A welded machine cabinet needs a floor that closes it against dust from below and carries a light tray of wood chips.

- The cabinet is 959 x 501 mm inside, with inner corner radii of 6 mm at the front. Datum: its centre, y to the back.
- Four feet below have tabs that the floor rests on. It is welded to the cabinet's walls.
- An M12 levelling screw comes up at each corner, 26 mm from both walls, and is locked by a nut on the floor.
- An M12 anchor bolt goes down at each corner, 48 mm from both walls. Bolt, washer and socket spanner must pass, and the access must close again.
- A hollow post stands on the floor from x -165 to 117 and y 171.5 to 250.5. The wash before coating must drain from it.
- The back wall shares the post's load.
- 1,200 a year.

The floor closes and ties the cabinet, while the feet and back wall carry the weight. A flat 2 mm sheet of S235 is enough, and it welds to the cabinet and is coated with it. Laser cutting makes the outline and all holes in one step without a tool.

- The plate is 958 x 500 mm, 1 mm less each way than the room, because folded walls can stand almost 1 mm too close. Its 10 mm corners clear the cabinet's 6 mm inner radii.
- With this play its round corners leave gaps of about 2.4 mm at the front and 5 mm at the back, which would let dust in. A bead of polyurethane sealant round the edge closes them after coating. It is laid from above, and from below where the post covers the edge.
- Four 13.5 mm holes pass the levelling screws and leave a seat for their lock nuts.
- Four 30 mm holes pass the anchor bolts with washer and socket. Snap-in plugs close them afterwards.
- One 10 mm hole at x -24, y 211 lies in the middle of the post's hollow and drains it.

There are no folds, because the walls all round already stiffen the edges.

CAD program (CadQuery, mm):

```python
"""Floor plate. The room's centre, the brief's datum, lies at y = 16.5 here; z = 0 is the underside."""

import cadquery as cq

CLEARANCE = {4: 4.5, 5: 5.5, 6: 6.6, 8: 9, 10: 11, 12: 13.5}  # ISO 273 holes
CAB_W = 965
CAB_FRONT = -237
CAB_BACK = 273
WALL = 3
ANCHOR = 48
LEVELLER = 26
FLOOR_T, PLUG_D, DRAIN_D = 2, 30, 10
FLOOR_PLAY = 1  # less than the room each way, for the spread of folded walls
POST_X = (-165, 117)
PAD_T = 18
ROOM_X, ROOM_FRONT, ROOM_BACK = CAB_W / 2 - WALL, CAB_FRONT + WALL, CAB_BACK - 2 * WALL
ROOM_Y = (ROOM_FRONT + ROOM_BACK) / 2
GUIDE_BACK = 170


def corners_of(w, h, centre=(0, 0)):
    return [(centre[0] + sx * w / 2, centre[1] + sy * h / 2) for sx, sy in ((-1, -1), (1, -1), (1, 1), (-1, 1))]


LEVELLERS, ANCHORS = (corners_of(2 * (ROOM_X - inset), ROOM_BACK - ROOM_FRONT - 2 * inset, (0, ROOM_Y))
                      for inset in (LEVELLER, ANCHOR))

plate = (
    cq.Workplane("XY")
    .center(0, ROOM_Y)
    .rect(2 * ROOM_X - FLOOR_PLAY, ROOM_BACK - ROOM_FRONT - FLOOR_PLAY)
    .extrude(FLOOR_T)
    .edges("|Z")
    .fillet(10)  # the edge is sealed after coating
)
plate = (
    plate.faces(">Z")
    .workplane(origin=(0, 0, 0))
    .pushPoints(LEVELLERS)
    .hole(CLEARANCE[12])
    .pushPoints(ANCHORS)
    .hole(PLUG_D)  # for the anchor bolt, its washer and a socket spanner
    .pushPoints([(sum(POST_X) / 2, (GUIDE_BACK + PAD_T + ROOM_BACK) / 2)])
    .hole(DRAIN_D)  # drains the post when it is washed for coating
)

result = plate
```
